All positions are in mm from the ground (Z), the centreline (X) and a cross datum (Y, nose negative).
- Job: the upper shell of a folding toy drone, and its face in web pictures: a bright orange sports car with black accents and clear headlights.
- Front arm eyes end at Z 40.6. Their posts, 5.2 across at the top, stand at (±21, −39) up to Z 43.6.
- Rear arm eyes end at Z 23.1, at (±22.5, 26).
- Body screws, 1.7 mm, come up through those rear pivots and at (±12.5, −45.2), where the deck's top is at Z 33.5. The nose trim's come at (±15, −57.5), seat Z 34.5.
- The arms swing out through the sides.
- The rim closes on the lower shell at the tail, top Z 23.95; on the deck between Y 4.5 and −16, top Z 33.5; and on the nose trim ahead of Y −52, top Z 38.35, and 41.05 ahead of Y −69.5.
- Power switch: key at (0, −15.4), top Z 39.8, pressed through a loose button 8 across, which has a flange 10 across at Z 49.5 and, on its tail side, a key 1.1 wide against turning.
- Front motor plugs reach Z 45.3 at (±10.6, −23); their leads loop above.
- The battery, 26.6 wide, enters at the tail, below Z 32.3.
- Nothing above Z 62. Drops from 1.5 m.
- 200,000 a year.

Looks and knocks both point to ABS, moulded in orange from a finely grained cavity, with a 1 mm wall. The roof is one smooth curve that peaks at Z 55.8, which leaves over 8 mm above the front plugs for the leads. Facets form the bonnet and fenders. The skirts lean outward toward the foot, by over 1°, so the shell leaves the mould, grain and all.

The rim steps up from Z 24 at the tail to about 42 at the front arms, which opens the sides for the swing. Bosses come down to 0.15 mm above each eye and trap it. The front ones also take the heads of the posts, so those are held at both ends.

Bosses that meet the 1 mm wall thick leave sink marks on the face. The four screw bosses under bonnet and fenders would stand there as solid pegs 3.8 to 3.9 across, and longer bores can't hollow them: their core pins, 1.4 thick and up to 19 long, would bend. So each peg ends about 4 mm short of the wall and hangs from it in a small house, whose three walls are 0.6 thick. These keep about nine tenths of the peg's strength in bending: their section modulus is 5.2 mm³, against 5.8.

The houses are open toward the tail. A lifter in the mould fills each one and slides 4 mm that way as the canopy is pushed off; the roof rises toward the tail there, so nothing catches. Behind the houses over the nose trim's screws, 7.8 mm are free up to the next ones, enough for that slide and a lifter 3 thick. The four lifters make the mould dearer, but that spreads over 200,000 canopies a year.

The bores of the arms' bosses run on to 1 mm below the outside; with bores that end at Z 50, the front ones would close 2.4 mm thick. The scoops reach back to Y 29, so that their floors cover the rear arms' bosses; if they ended at Y 26, those bosses would thicken their back walls to about 2 mm. The cavity has a fine grain instead of a polish, to hide what the boss walls, up to 1.4 mm thick, still draw in.

A collar reaches 5.6 mm down from the roof round the button and keeps it upright over the switch. Slots and windows let black inserts and clear lenses come through from inside, with 0.06 mm of play, so that no joint frame shows.

The part in CadQuery (millimetres):

```python
"""Canopy."""

import math
import cadquery as cq

DRAFT, SHUT_OFF = 1.0, 3.2
WALL = 1.0
SIDES = (1, -1)
FRONT = dict(pivot=(21, -39), z=31.2)  # a front arm: its pivot and the height of its underside
REAR = dict(pivot=(22.5, 26), z=13.7)  # a rear arm
EYE_Z1 = 9.4
CANOPY_WALL = 1.0
CROWN_Y, CROWN_Z, ROOF_R = (-70, 42), (46.1, 60.4, 56.7, 53, 46.1), 84
SKIRT_Z = 20
FIT, SEAM = 1e-4, 1e-3  # how closely the surfaces are fitted, and the gap that is sewn shut between them
CORNERS = dict(
    tail_mid=(0, 34.5), tail=(12.8, 33.5), deck=(13, -8), waist=(18.6, -19.5), shoulder=(26.4, -28), valley=(19.6, -45), bonnet=(11.2, -61.5), bonnet_mid=(0, -65.3),
    hip=(18, 26, 45.2), lamp=(24.7, -56, 49.2), fender=(14.9, -69.6, 45.2), haunch=(27.3, -27.6, 44), gill=(27, -56, 42.4),
    nose_mid=(0, -81.6, 42.2), nose=(10.4, -76.9, 42.7), cheek=(12.9, -76.3, 42), brow=(17.3, -73.2, 42), wing=(22, -68.8, 42), flank=(24.2, -66.6, 40))
ROOF_EDGE = ("tail_mid", "tail", "deck", "waist", "shoulder", "valley", "bonnet", "bonnet_mid")
BONNET_STEP = (0.15, -0.25, -0.55)
FACETS = [("bonnet_mid step", "nose_mid", "nose", "bonnet step"), ("bonnet step", "nose", "cheek"), ("bonnet step", "cheek", "fender", "valley step"),
          ("valley step", "fender", "lamp", "shoulder"), ("lamp", "fender", "cheek", "brow"), ("lamp", "brow", "wing"), ("lamp", "wing", "flank", "gill"),
          ("shoulder", "lamp", "gill", "haunch"), ("waist", "shoulder", "haunch"), ("waist", "hip", "tail", "deck")]
RISERS = [("bonnet_mid", "bonnet_mid step", "bonnet step", "bonnet"), ("bonnet", "bonnet step", "valley step", "valley"), ("shoulder", "valley", "valley step")]
SKIRT = dict(nose_mid=(0, -0.6), nose=(0.2, -0.6), cheek=(0.3, -0.6), brow=(0.4, -0.5), wing=(0.5, -0.4), flank=(0.6, -0.3), gill=(0.6, 0), haunch=(0.5, 0.6),
             waist=(0.9, 0.6), hip=(1.8, 0.6), tail=(0.6, 2.6), tail_mid=(0, 1.9))
BOWS = {("bonnet_mid step", "nose_mid"): (0, -0.3, 0.8), ("bonnet step", "nose"): (0, -0.15, 0.35), ("bonnet step", "cheek"): (0, 0, 0.1),
        ("bonnet_mid step", "bonnet step"): (0, 0, 0.2), ("bonnet step", "valley step"): (0, 0, 0.55), ("valley step", "shoulder"): (0, 0, 0.55),
        ("valley step", "fender"): (0, -0.1, 0.4), ("fender", "lamp"): (0, -0.1, 0.6), ("shoulder", "lamp"): (0.5, 0, 1.1), ("lamp", "brow"): (-0.7, 0.3, 0.9),
        ("lamp", "wing"): (0.4, -0.1, 0.5), ("gill", "haunch"): (1.15, 0, 0.5), ("flank", "gill"): (0.25, 0, 0.2), ("haunch", "shoulder"): (0.1, 0, 0),
        ("lamp", "gill"): (0.35, 0, 0.2), ("waist", "hip"): (-0.1, 0, 0.8), ("gill foot", "haunch foot"): (1.15, 0, 0), ("flank foot", "gill foot"): (0.25, 0, 0)}
RIM = [(45, 24), (6, 24), (4.5, 33.6), (-16, 33.6), (-17.5, 42.6), (-30, 42.6), (-50.5, 41), (-52, 38.4), (-67, 38.4), (-69.5, 41.1), (-90, 41.1)]
LEDGE, LEDGE_AT, LEDGE_FALL = [(13.3, 19), (12.9, -7), (23, -13.5), (23, 14)], (13.7, -7, 52.2), (0.3, 0.135, 1)
SHOULDER = [(10, 7.5), (18.6, 7.5), (30.8, 18.5, 1.5), (30.4, 26, 5), (24.5, 37, 3), (10, 37)]
SHOULDER_ROOF, SHOULDER_FALL, SHOULDER_BACK = [(12, 41.9), (25, 34.8), (33, 26)], 0.13, (30, 37, 35)
SCOOP, SCOOP_FLOOR = [(20.8, 15.5), (25.2, 17.5), (24.4, 29), (20.8, 29)], 30.6  # so long that the floor covers the rear arm's boss
SCOOP_RIB = (21.5, 32.2)
TUB_TOP = 32.3
TRIM_FOOT = 33.5
BUTTON_AT = (0, -15.4)
BUTTON_R = 4
BUTTON_PLAY = 0.2
BUTTON_GUIDE = 6  # the collar is so long that the stem stays on the switch's key when the button cocks
BUTTON_TAIL = (2.7, 6.2, 0.5)  # the seam runs out in two tails: how far aside, how far back, how wide
BUTTON_FLOAT = 0.4  # the gap over its flange, so that no tolerance keeps the switch pressed
LAMP_WINDOW = [(24.2, -57.8), (23.1, -57.8), (19.7, -64.6), (16.9, -74.5), (21.4, -71), (23.2, -63.5)]
FINS = [((0, -39.4), (0, -64.2)), ((7, -39.4), (10.5, -60.4))]
FIN_WIDTH = (1.1, 2)
HORSESHOE = [(0, -2.6), (3.2, -2.6), (6.6, 3), (4.4, 28), (2.7, 28), (3.4, 4.2), (0, 4.2)]
STRIP = [(14.1, 13), (13.8, -6), (16.7, -8), (15.4, 13.8)]
INSERT_PLAY = 0.06
TRIM_SCREW = (15, -57.5)
POST_D = 5.4
EYE_HUB = 7.4
BIG_PILOT = 1.3
TOWER_AT = (12.5, -45.2)
DECK_TOP = 33.5
HOUSES = [(TOWER_AT, DECK_TOP, 48), (TRIM_SCREW, TRIM_FOOT + WALL, 44)]  # the front screws' bosses: where, their seat, and the floor of the hollow over them
BAY_HALF = 13.55


def both_sides(half):
    """A closed outline from its left half."""
    return [*half, *((-p[0], *p[1:]) for p in reversed(half) if p[0])]


def flipped(outline, side):
    return [(side * p[0], *p[1:]) for p in outline]


def rect(x0, x1, y0, y1):
    return [(x0, y0), (x1, y0), (x1, y1), (x0, y1)]


def polar(r, degrees):
    return r * math.cos(math.radians(degrees)), r * math.sin(math.radians(degrees))


def figure(outline, inset=0.0):
    """A face in XY through corners (x, y) or (x, y, radius), with every side moved in by inset."""
    if sum(a[0] * b[1] - a[1] * b[0] for a, b in zip(outline, [*outline[1:], outline[0]])) < 0:
        outline = outline[::-1]
    spots, runs = [cq.Vector(p[0], p[1]) for p in outline], []
    for k, p in enumerate(spots):
        come, go = (p - spots[k - 1]).normalized(), (spots[(k + 1) % len(spots)] - p).normalized()
        turn = math.atan2(come.cross(go).z, come.dot(go))
        p = p + cq.Vector(-come.y - go.y, come.x + go.x) * (inset / (1 + come.dot(go)))
        r = outline[k][2] if len(outline[k]) > 2 else 0
        r = max(r - math.copysign(1, turn) * inset, 0.3) if r else 0
        reach = r * math.tan(abs(turn) / 2)
        runs.append((p - come * reach, p + (go - come).normalized() * (r / math.cos(turn / 2) - r), p + go * reach) if r else (p,))
    edges = []
    for run, after in zip(runs, [*runs[1:], runs[0]]):
        if len(run) > 1:
            edges.append(cq.Edge.makeThreePointArc(*run))
        edges.append(cq.Edge.makeLine(run[-1], after[0]))
    return cq.Face.makeFromWires(cq.Wire.assembleEdges(edges))


def prism(outline, wide, narrow, draft=DRAFT, inset=0.0):
    """An outline drawn at the height wide and extruded to the height narrow, with draft."""
    solid = cq.Solid.extrudeLinear(figure(outline, inset), cq.Vector(0, 0, abs(narrow - wide)), draft)
    if narrow < wide:
        solid = solid.mirror("XY")
    return solid.moved(cq.Location((0, 0, wide)))


def across(profile, half=60):
    """A profile in (y, z), extruded across the whole drone."""
    return cq.Workplane("YZ").polyline(profile).close().extrude(half, both=True).val()


def pin(at, d, wide, narrow, draft=0.6):
    """A round boss or hole, d across at the height wide."""
    h = abs(narrow - wide)
    way = cq.Vector(0, 0, 1 if narrow > wide else -1)
    return cq.Solid.makeCone(d / 2, d / 2 - h * math.tan(math.radians(draft)), h, cq.Vector(*at, wide), way)


def boss(at, d, end, root):
    """A round boss or hole, d across at its narrow end."""
    return pin(at, d + 2 * abs(root - end) * math.tan(math.radians(0.6)), root, end)


def rib(x0, x1, y0, y1, end, root, draft=0.55):
    """A rib or slot with these sizes at its narrow end."""
    return prism(rect(x0, x1, y0, y1), root, end, draft, -abs(root - end) * math.tan(math.radians(draft)))


def block(x0, x1, y0, y1, z0, z1):
    return cq.Solid.makeBox(x1 - x0, y1 - y0, z1 - z0, cq.Vector(x0, y0, z0))


def beyond(at, way, depth):
    """All the space in front of a plane that is set back by depth."""
    return cq.Workplane(cq.Plane(origin=at, normal=way)).workplane(offset=-depth).rect(200, 200).extrude(100).val()


def one(shape):
    return max(shape.Solids(), key=lambda s: s.Volume())


def pair(solid):
    return [solid, solid.mirror("YZ")]


def fitted(point, steps=16):
    """A smooth face through point(u, v), with u and v from 0 to 1."""
    grid = [[point(i / steps, j / steps) for j in range(steps + 1)] for i in range(steps + 1)]
    return cq.Face.makeSplineApprox(grid, tol=FIT, minDeg=6, maxDeg=8)


def sewn(faces):
    """The solid inside faces that meet to within SEAM, sewn at a small scale because makeShell only closes gaps of 1e-6."""
    small = 1e-6 / SEAM
    shell = cq.Shell.makeShell([face.scale(small) for face in faces]).scale(1 / small)
    return cq.Solid.makeSolid(shell).fix()


def roof_z(x, y, depth=0.0):
    s, n = (y - CROWN_Y[0]) / (CROWN_Y[1] - CROWN_Y[0]), len(CROWN_Z) - 1
    return sum(math.comb(n, k) * s ** k * (1 - s) ** (n - k) * z for k, z in enumerate(CROWN_Z)) - x * x / (2 * ROOF_R) - 1.05 * depth


def roof_face(depth, half=32):
    def point(u, v):
        x, y = half * (2 * u - 1), CROWN_Y[0] + (CROWN_Y[1] - CROWN_Y[0]) * v
        return cq.Vector(x, y, roof_z(x, y, depth))

    return fitted(point)


def under_roof(depth):
    return cq.Solid.extrudeLinear(roof_face(depth), cq.Vector(0, 0, -30))


def patch(top, bottom, left, right):
    """The surface that spans four creases."""
    mix = lambda p, q, k: p + (q - p) * k
    a, b, c, d = top(0), bottom(0), bottom(1), top(1)
    return fitted(lambda u, v: mix(top(u), bottom(u), v) + mix(left(v), right(v), u) - mix(mix(a, d, u), mix(b, c, u), v))


def canopy_hull(depth):
    """The roof, the facets of nose and fenders and the skirts, sewn into one solid."""
    key = lambda name, side: (name, 1 if "_mid" in name else side)
    ring = lambda loop: zip(loop, [*loop[1:], loop[0]])
    sided = lambda facets: [[key(name, side) for name in facet] for side in SIDES for facet in facets]
    spots = {name: cq.Vector(*c) if len(c) > 2 else cq.Vector(*c, roof_z(*c)) for name, c in CORNERS.items()}
    spots |= {name + " foot": cq.Vector(spots[name].x + dx, spots[name].y + dy, SKIRT_Z) for name, (dx, dy) in SKIRT.items()}
    walls = [(a, a + " foot", b + " foot", b) for a, b in zip(SKIRT, list(SKIRT)[1:])]
    at = {}
    for name, p in spots.items():  # each corner moves in by the depth from all the facets that meet there
        loops = [[spots[n.removesuffix(" step")] for n in f] for f in FACETS + walls if name in f or name + " step" in f]
        normals = [sum((a.cross(b) for a, b in ring(loop)), cq.Vector()).normalized() for loop in loops]
        if name in ROOF_EDGE:
            normals.append(cq.Vector(p.x / ROOF_R, roof_z(p.x, p.y - 0.5) - roof_z(p.x, p.y + 0.5), 1).normalized())
        shift = cq.Vector()
        for _ in range(12):
            shift = shift - sum((n * (n.dot(shift) + depth) for n in normals), cq.Vector()) * (1 / len(normals))
            if "_mid" in name:
                shift = cq.Vector(0, shift.y, shift.z)
        x, y, z = (p + shift).toTuple()
        z = roof_z(x, y, depth) if name in ROOF_EDGE else SKIRT_Z - depth if "foot" in name else z
        for side in SIDES:
            at[key(name, side)] = cq.Vector(side * x, y, z)
            at[key(name + " step", side)] = cq.Vector(side * (x + BONNET_STEP[0] * bool(x)), y + BONNET_STEP[1], z + BONNET_STEP[2])

    def crease(a, b):
        start, way = at[a], at[b] - at[a]
        if a[0] in ROOF_EDGE and b[0] in ROOF_EDGE:
            def on_roof(s):
                p = start + way * s
                return cq.Vector(p.x, p.y, roof_z(p.x, p.y, depth))

            return on_roof
        x, y, z = BOWS.get((a[0], b[0])) or BOWS.get((b[0], a[0])) or (0, 0, 0)
        bow = cq.Vector(x * min(a[1], b[1]), y, z)
        return lambda s: start + way * s + bow * (4 * s * (1 - s))

    def foot_edge(a, b):
        curve = crease(a, b)
        return cq.Edge.makeBezier([at[a], curve(0.5) * 2 - (at[a] + at[b]) * 0.5, at[b]])

    outline = both_sides([at[n, 1].toTuple()[:2] for n in ROOF_EDGE])
    roof = roof_face(depth).intersect(prism(outline, 0, 80, 0)).Faces()[0]
    feet = [key(n + " foot", 1) for n in SKIRT] + [key(n + " foot", -1) for n in list(SKIRT)[-2:0:-1]]
    sole = cq.Face.makeFromWires(cq.Wire.assembleEdges([foot_edge(a, b) for a, b in ring(feet)]))
    faces = [patch(crease(a, d), crease(b, c), crease(a, b), crease(d, c)) for a, b, c, d in ((*loop, loop[0])[:4] for loop in sided(FACETS + RISERS + walls))]
    return sewn([roof, sole, *faces])


def canopy_body(depth):
    """The hull less its two ledges, with the shoulders over the rear arms and their scoops."""
    ledge = one(prism(LEDGE, 60, 40, inset=-depth - 0.15).intersect(beyond(LEDGE_AT, LEDGE_FALL, depth)))
    (x0, z0), (x1, z1), (x2, z2) = SHOULDER_ROOF
    arch = (
        cq.Workplane("XZ")
        .moveTo(x0, z0 - depth)
        .threePointArc((x1 - 0.6 * depth, z1 - 0.8 * depth), (x2 - 1.15 * depth, z2))
        .lineTo(x2, 0)
        .lineTo(x0, 0)
        .close()
        .val()
    )
    under_arch = cq.Solid.extrudeLinear(cq.Face.makeFromWires(arch), cq.Vector(0, 50, -50 * SHOULDER_FALL))
    y, z, lean = SHOULDER_BACK
    shoulder = one(prism(SHOULDER, SKIRT_Z + 1, 45, 2, depth).intersect(under_arch))
    shoulder = one(shoulder.cut(beyond((0, y, z), (0, *polar(1, lean)), depth)))
    shoulder = one(shoulder.cut(prism(SCOOP, 41, SCOOP_FLOOR - depth, 2, -depth - 0.2)))
    return one(canopy_hull(depth).cut(*pair(ledge)).fuse(*pair(shoulder)))


def below_rim():
    return across([*RIM, (RIM[-1][0], 0), (RIM[0][0], 0)])


def fin_outline(ends):
    (x0, y0), (x1, y1) = ends
    return [(x0 - FIN_WIDTH[0] / 2, y0), (x0 + FIN_WIDTH[0] / 2, y0), (x1 + FIN_WIDTH[1] / 2, y1), (x1 - FIN_WIDTH[1] / 2, y1)]


def all_fins():
    return [FINS[0], *(flipped(FINS[1], side) for side in SIDES)]


def horseshoe_outline():
    return both_sides(HORSESHOE[1:-1])


def window(outline, play=0.0, low=40):
    return prism(outline, low, 60, 0, -play)


def battery_mouth():
    return rib(-BAY_HALF, BAY_HALF, 30, 60, TUB_TOP, 15, draft=SHUT_OFF)


def make_canopy():
    front_eye, rear_eye = (arm["z"] + EYE_Z1 + 0.15 for arm in (FRONT, REAR))
    collar = roof_z(*BUTTON_AT) - BUTTON_GUIDE + BUTTON_FLOAT

    # The bores run right through the arms' posts, so that only the canopy's wall closes them.
    posts = pair(
        boss(FRONT["pivot"], EYE_HUB + 0.1, front_eye, 57).cut(
            pin(FRONT["pivot"], POST_D + 0.15, front_eye - 0.1, 58),
            pin(FRONT["pivot"], POST_D + 1, front_eye - 0.1, front_eye + 0.5, 45),
        )
    )
    for (x, y), seat, floor in HOUSES:  # thin walls carry each boss, and a lifter leaves the hollow between them toward the tail
        house = boss((x, y), 3.5, seat, floor - 0.5).fuse(rib(x - 2, x + 2, y - 2.2, y + 2.2, floor - 1, 57))
        hollow = prism([(x - 1.45, y - 1.7), (x + 1.45, y - 1.7), (x + 1.55, y + 4), (x - 1.55, y + 4)], 58, floor, 0.55)
        posts += pair(house.cut(hollow, pin((x, y), BIG_PILOT + 0.08, seat - 1, seat + 5.7)))
    x, y = REAR["pivot"]
    posts += pair(
        boss((x, y), 3.8, rear_eye, 36)
        .fuse(rib(x - 3.5, x + 3.5, y - 0.5, y + 0.5, rear_eye, 36), rib(x - 0.5, x + 0.5, y - 3.5, y + 3.5, rear_eye, 36))
        .cut(pin((x, y), BIG_PILOT + 0.08, rear_eye - 1, 37))
    )
    posts.append(boss(BUTTON_AT, 2 * (BUTTON_R + BUTTON_PLAY + 1.1), collar, 57))

    canopy = canopy_body(0).cut(below_rim(), canopy_body(CANOPY_WALL))
    mid_wall = canopy_body(CANOPY_WALL / 2)
    canopy = canopy.fuse(*(one(post.intersect(mid_wall)) for post in posts))
    canopy = canopy.cut(
        battery_mouth(),
        pin(BUTTON_AT, 2 * (BUTTON_R + BUTTON_PLAY) + 0.06, collar - 1, 57),
        block(-0.75, 0.75, BUTTON_AT[1], BUTTON_AT[1] + 6, collar - 1, collar + 1.55),
    )
    canopy = canopy.cut(*(window(fin_outline(ends), INSERT_PLAY, 46) for ends in all_fins()), window(horseshoe_outline(), INSERT_PLAY))
    canopy = canopy.cut(*pair(window(STRIP, INSERT_PLAY, 45)), *pair(window(LAMP_WINDOW, INSERT_PLAY, 37)))
    (aside, back, wide), y = BUTTON_TAIL, BUTTON_AT[1]
    tail = window(rect(aside - wide / 2, aside + wide / 2, y + BUTTON_R / 2, y + back), low=50)
    canopy = canopy.cut(*pair(one(tail.cut(under_roof(0.15)))))
    canopy = canopy.fuse(*pair(rib(SCOOP[0][0] - 0.6, SCOOP[1][0] + 0.2, SCOOP_RIB[0] - 0.55, SCOOP_RIB[0] + 0.55, SCOOP_RIB[1], SCOOP_FLOOR - 0.4)))
    return one(canopy.clean())


result = cq.Workplane(obj=make_canopy())
```
